On our trolling motor a 30 mm anodised aluminium column turns for steering and slides for depth. At the top of its mount is a slit aluminium collar, bored to 32.4 mm, which a hand screw pinches. The part wanted sits between the two, so that the column moves smoothly when the screw is loose and keeps its heading when it is tight.

Take the collar's top face as datum. Two opposite 4 mm holes go through its wall 9.5 mm down, the screw's axis is 19.5 mm down, and the usable bore ends 37.5 mm down. The collar's lengthwise slit is 3 mm wide, a quarter turn from the holes. The column may press sideways with about 500 N. The part must stay put when the column is drawn out. It gets wet and is never greased. Quantity: 30,000 a year.

Acetal slides well on anodised aluminium without grease, so I mould the liner in it. The wall is 1.2 mm, which fills the space between column and bore.

The liner has to close when the collar is pinched, so it is a ring with a 5 mm slit, wider than the collar's own. It is moulded at 29.7 mm inside and 32.1 mm outside. The column spreads it by 0.3 mm until it fills the 32.4 mm seat, which takes up the play. That spring gives little grip by itself; the holding friction comes from the screw.

Two 3.8 mm pips snap into the collar's holes and keep the liner in place along the column and round it. They stand 0.6 mm past the seat's radius, low enough for the slit ring to be squeezed in. The length is 18 mm, centred on the pips, so it ends just under the collar's top. Draft runs both ways from the middle, where the mould parts.

The model, in CadQuery:

```python
"""Friction liner. As moulded: the column spreads it until it fills its seat, where the friction screw squeezes it.

The origin is on the column's axis, level with the pips: 9.5 mm below the collar's top face. Z points up.
"""

import math
import cadquery as cq

DRAFT = 0.6
COLUMN_D = 30
LINER_D = 32.4
PINCHED_BORE = 29.7
LINER_L = 18
PIP_D = 4


def slope(degrees):
    return math.tan(math.radians(degrees))


def turned(points):
    """A feature revolved about Z; points are (diameter, place along the axis)."""
    return (
        cq.Workplane("XZ")
        .polyline([(d / 2, at) for d, at in points])
        .close()
        .revolve(360, (0, 0), (0, 1))
    )


def boss(d, length, draft=0):
    """A round feature that is d across at its middle and narrows by the draft towards both ends."""
    end = length / 2
    end_d = d - 2 * end * slope(draft)
    return turned([(0, -end), (end_d, -end), (d, 0), (end_d, end), (0, end)])


bore = PINCHED_BORE
d = LINER_D - COLUMN_D + PINCHED_BORE

pips = cq.Workplane("XZ").circle((PIP_D - 0.2) / 2).extrude(LINER_D / 2 + 0.6, both=True)

# The slot is narrowest at the middle and widens by the draft towards both ends
end = LINER_L / 2
end_y = 2.5 + end * slope(DRAFT)
slot = (
    cq.Workplane("YZ")
    .polyline([(-2.5, 0), (-end_y, -end), (end_y, -end), (2.5, 0), (end_y, end), (-end_y, end)])
    .close()
    .extrude(-LINER_D)
)

liner = (
    boss(d, LINER_L, DRAFT)
    .union(pips)
    .cut(boss(bore, LINER_L, -DRAFT))
    .cut(slot)
)

result = liner
```
